At each end of a servo rotor, this part closes the magnet rows, carries the edge of the glass band that holds them, and offers metal that can be cut away for balancing. From the end of the rotor core (z = 0, outward positive), the shaft seat is 22 mm across, and at one end a 26 mm collar begins at z = 2.5; the magnets are 51 mm across outside, and the band laps 4 mm over the part at that same diameter. There are 13 mm free along the shaft, the rotor turns at 6,000 rpm at well over 100 °C, and 60,000 parts a year are needed.

The part covers the ends of the magnets, and magnetic steel there would lead their flux round the end instead of across the air gap. Stainless 303 is practically non-magnetic and turns well, so the plate is turned from bar, with rim, recess and bore in one chucking.

Its section is an L. The web is 2.5 mm thick, just what fits between core and collar, and its 21.96 mm bore is a press fit on the seat. The rim reaches out to 5 mm, which gives the band its 4 mm lap with a chamfer beyond it. The outside is 51 mm, flush with the magnets, so the band runs on without a step.

The recess is 45 mm across. It clears the collar easily, and it leaves a rim 3 mm thick at the largest radius, where a small cut corrects the most unbalance. The plate fits either end, though only one has the collar.

CAD program (build123d, mm):

```python
"""Rotor end plate. L section; its rim takes the band's edge. The balancing cuts differ on each rotor and are left out"""

from build123d import *

LEAD = 0.5  # lead-in chamfers
ROTOR_D = 51
END_PLATE_T, END_PLATE_H, END_PLATE_BORE = 2.5, 5, 45
TIGHT = 0.04  # press fits
SEAT_D = 22


def rounded(corners):
    """A face from (x, y, corner radius) points."""
    with BuildSketch() as face:
        Polygon(*[(x, y) for x, y, _ in corners], align=None)
        for radius in {r for _, _, r in corners if r}:
            fillet([face.vertices().sort_by_distance((x, y, 0))[0] for x, y, r in corners if r == radius], radius)
    return face.sketch


def half_section(points):
    """A face of (radius, z) points, to revolve about the axis; a third value rounds that corner."""
    with BuildSketch(Plane.XZ) as face:
        add(rounded([(*point, 0)[:3] for point in points]))
    return face.sketch


ROTOR_BORE = SEAT_D - TIGHT
END_PLATE_INSIDE = [(END_PLATE_BORE / 2 + LEAD, END_PLATE_H), (END_PLATE_BORE / 2, END_PLATE_H - LEAD), (END_PLATE_BORE / 2, END_PLATE_T),
                    (ROTOR_BORE / 2 + LEAD, END_PLATE_T), (ROTOR_BORE / 2, END_PLATE_T - LEAD), (ROTOR_BORE / 2, 0)]

with BuildPart() as plate:
    revolve(half_section([*END_PLATE_INSIDE, (ROTOR_D / 2, 0), (ROTOR_D / 2, END_PLATE_H - LEAD), (ROTOR_D / 2 - LEAD, END_PLATE_H)]))

result = plate.part
```
